This wall closes the front of a camera rover's box and carries camera and lamps. Datum: centre of the outer face, y up, depth inward; mm.

- Box: 203.2 wide, 58 high.
- Side walls, 14.5 thick, start at depth 8.5. Each takes M4 screws at depth 13.3, y -15 and 2, and a 3 mm dowel at y -7.5. Sealant fills the joints.
- Covers above and below start at depth 8. One M3 screw each: x 0, depth 12. Their 2 mm foam seals, squeezed to 1.3, begin at depth 14.8.
- Camera: 26 square, 11 deep, back at depth 17.5; central 15 mm lens barrel with a 2 mm cord seal. Its carrier's M3 screws: (-9, -20.5), (9, 20.5).
- Bezel over the lens: M4 screws at (±19.05, ±9.5).
- Lamps: M8 barrels, 10 long, at (±57.15, 8), with nuts behind and 1 mm cord seals.
- Dust and spray outside.
- 150 a year.

The wall must offer deep threads at its edges and thin panels at its fittings, so I mill it from 20 mm 6061-T6 plate to 17.5 mm, from both faces, then drill the holes in its four edges, and anodise it.

That thickness puts the inner face level with the camera's back, so a flat carrier will do. Behind the lamps, pockets leave a 3 mm skin for barrel and nut. The camera's pocket leaves 5.5 mm, 1 mm clear of its body. Beside it the wall stays 12.5 mm thick, so the bezel's 9.5 mm deep holes remain blind.

Rebates at both ends take the side walls, and 8 mm bevels end where the covers start. Ledges 3 mm wide and 1.3 mm deep hold the foam.

The lens seal sits in an 18.2 mm recess, which leaves 1.6 mm round the barrel and squeezes the 2 mm cord by a fifth. The lamp recesses, 0.8 mm deep, do the same to their 1 mm cord.

The part in build123d (millimetres):

```python
"""Front wall. The origin is the centre of the outer face; seen from outside, x runs right and y up. z points outward, so depths are negative."""

from build123d import *

BODY_W, BODY_L, WALL_H = 203.2, 254, 58
BEVEL, END_ROUND = 8, 2  # on the end walls
END_T, SIDE_T = 17.5, 14.5
LIP = 8.5  # of the end walls, in front of the side walls' ends
LEDGE_W, LEDGE_DEEP = 3, 1.3  # round the inside of the walls; lid and floor seat on metal, with their screws outside the gasket
COVER_SCREW_INSET = 12
CORNER_SCREW_Y = (-15, 2)
CORNER_INSET = 4.8
DOWEL_Y = -7.5
DOWEL_SEAT = 6
DOWEL_TIGHT = 2.98
POCKET_R = 5  # corners of the lightening pockets
END_SKIN = 3
LAMP_POCKETS = [(-72, -36, -20, 20), (36, 72, -20, 20)]
LENS_POCKET, LENS_SKIN = (-14, 14, -16, 16), 5.5
CAMERA_POCKET, CAMERA_SKIN = (-33, 33, -16, 16), 12.5
COVER_TAP, CORNER_TAP, BEZEL_TAP, BRACKET_TAP = (3, 7, 8.5), (4, 11, 13), (4, 8, 9.5), (3, 5.5, 7)  # thread, its depth, depth drilled
PITCH = {2: 0.4, 3: 0.5, 4: 0.7}
INNER_X = BODY_W / 2 - SIDE_T
BEZEL_SCREWS = [(i * 19.05, j * 9.5) for i in (-1, 1) for j in (-1, 1)]
LENS_HOLE = 15.5
ORING_GLAND = (18.2, 2.6)
BRACKET_SCREWS = [(-9, -20.5), (9, 20.5)]
LAMP_X = 57.15
LAMP_Y = 8
LAMP_THREAD = 8
PANEL_PLAY = 0.2  # on the holes of all panel fittings
GLAND_W = 1.2
GLAND_DEEP = 0.8
UP, DOWN = (Align.CENTER, Align.CENTER, Align.MIN), (Align.CENTER, Align.CENTER, Align.MAX)


def tapped(thread, deep, drilled):
    """A blind tapped hole, down from z = 0."""
    with BuildPart(mode=Mode.PRIVATE) as hole:
        Cylinder(thread / 2, deep, align=DOWN)
        Cylinder((thread - PITCH[thread]) / 2, drilled, align=DOWN)
    return hole.part


def pockets(boxes, z):
    with BuildSketch(Plane.XY.offset(z), mode=Mode.PRIVATE) as plan:
        for x0, x1, y0, y1 in boxes:
            with Locations(((x0 + x1) / 2, (y0 + y1) / 2)):
                RectangleRounded(x1 - x0, y1 - y0, POCKET_R)
    return plan.sketch


def gland(neck):
    """Diameter of the recess for the O-ring round a panel fitting."""
    return round(neck + 2 * GLAND_W, 1)


def ledges(thickness):
    """What the gaskets' ledges take from a wall's two inner edges."""
    with BuildPart(mode=Mode.PRIVATE) as strips:
        with Locations([(0, s * (WALL_H - LEDGE_DEEP) / 2, -thickness) for s in (-1, 1)]):
            Box(BODY_L, LEDGE_DEEP, LEDGE_W, align=UP)
    return strips.part


LAMPS = [(-LAMP_X, LAMP_Y), (LAMP_X, LAMP_Y)]
END_COVER_HOLES = [Location((0, s * WALL_H / 2, -COVER_SCREW_INSET), (-90 * s, 0, 0)) for s in (-1, 1)]
END_CORNER_HOLES = [Location((s * INNER_X, y, -LIP - CORNER_INSET), (0, 90 * s, 0)) for s in (-1, 1) for y in CORNER_SCREW_Y]
END_DOWEL_HOLES = [Location((s * INNER_X, DOWEL_Y, -LIP - CORNER_INSET), (0, 90 * s, 0)) for s in (-1, 1)]


def end_wall():
    """What front and rear wall share: bevels, rebates for the side walls, ledges, and the holes in the edges."""
    with BuildPart(mode=Mode.PRIVATE) as wall:
        with BuildSketch(Plane.YZ) as section:
            Rectangle(WALL_H, END_T, align=(Align.CENTER, Align.MAX))
            chamfer(section.vertices().group_by(Axis.Y)[-1], BEVEL)
        extrude(amount=BODY_W / 2, both=True)
        with BuildSketch(Plane.XZ) as plan:
            Rectangle(BODY_W, LIP, align=(Align.CENTER, Align.MAX))
            fillet(plan.vertices().group_by(Axis.Y)[-1], END_ROUND)
            Rectangle(2 * INNER_X, END_T, align=(Align.CENTER, Align.MAX))
        extrude(amount=WALL_H, both=True, mode=Mode.INTERSECT)
        add(ledges(END_T), mode=Mode.SUBTRACT)
        with Locations(END_COVER_HOLES):
            add(tapped(*COVER_TAP), mode=Mode.SUBTRACT)
        with Locations(END_CORNER_HOLES):
            add(tapped(*CORNER_TAP), mode=Mode.SUBTRACT)
        with Locations(END_DOWEL_HOLES):
            Hole(DOWEL_TIGHT / 2, DOWEL_SEAT + 1)
    return wall.part


with BuildPart() as wall:
    add(end_wall())
    extrude(pockets(LAMP_POCKETS, -END_SKIN), amount=-END_T, mode=Mode.SUBTRACT)
    extrude(pockets([LENS_POCKET], -LENS_SKIN), amount=-END_T, mode=Mode.SUBTRACT)
    extrude(pockets([CAMERA_POCKET], -CAMERA_SKIN), amount=-END_T, mode=Mode.SUBTRACT)
    CounterBoreHole(LENS_HOLE / 2, ORING_GLAND[0] / 2, ORING_GLAND[1])
    with Locations(LAMPS):
        CounterBoreHole((LAMP_THREAD + PANEL_PLAY) / 2, gland(LAMP_THREAD) / 2, GLAND_DEEP)
    with Locations(BEZEL_SCREWS):
        add(tapped(*BEZEL_TAP), mode=Mode.SUBTRACT)
    with Locations([Location((x, y, -END_T), (180, 0, 0)) for x, y in BRACKET_SCREWS]):
        add(tapped(*BRACKET_TAP), mode=Mode.SUBTRACT)

result = wall.part
```
